Please design the barrel of a double-acting air cylinder.

- Piston: made for a 20 mm bore, with nitrile lip seals, 38.2 mm long without its cushion spears. It travels 384 mm and should keep 1.4 mm clear at each end.
- Ends: a 19.8 mm spigot with an O-ring enters 5 mm at either end, and the square shoulder behind it bears on the barrel's end face.
- Four 3.5 mm tie rods run alongside at ±10.25 mm both ways from the axis. They squeeze the barrel with 3.3 kN in all. Stay inside 25 mm diameter to clear them.
- A ring magnet on the piston is read by switches outside; their clamps will be made to suit the barrel.

Air to 7 bar, indoors, up to 500 mm/s. The shop can't hone or grind. 300 a year.

The magnet's field must pass the wall, so plain steel is out. I choose 304 stainless, as drawn cylinder tube bought with a polished bore, since the shop can't hone. The shop only saws it and turns its ends.

Length is a sum: 384 + 38.2 + two spigots of 5 + two gaps of 1.4 = 435 mm.

A 1 mm wall gives 22 mm outside, clear of the tie rods. Pressure hardly loads it: 0.7 × 20 / 2 = 7 MPa. The clamp load matters more. Each end has a lead-in, 0.35 mm deep and 1 mm long, so that seals and O-rings slide in without being cut. That leaves an end face of 44 mm², and 3.3 kN on it makes 76 MPa, which 304 carries easily.

The part in build123d (millimetres):

```python
"""Cylinder tube."""

from build123d import *

BORE, TUBE_OD, TUBE_L = 20, 22, 435
TUBE_LEAD = (0.35, 1)  # lead-in for the seals, across and along


def section(*points):
    """Half a section through the z axis, from (diameter, z) points."""
    with BuildSketch(Plane.XZ) as sketch:
        with BuildLine():
            Polyline(*[(d / 2, z) for d, z in points], close=True)
        make_face()
    return sketch.sketch


across, along = TUBE_LEAD
with BuildPart() as tube:
    revolve(section((BORE + 2 * across, 0), (TUBE_OD, 0), (TUBE_OD, TUBE_L), (BORE + 2 * across, TUBE_L), (BORE, TUBE_L - along), (BORE, along)), Axis.Z)

result = tube.part
```
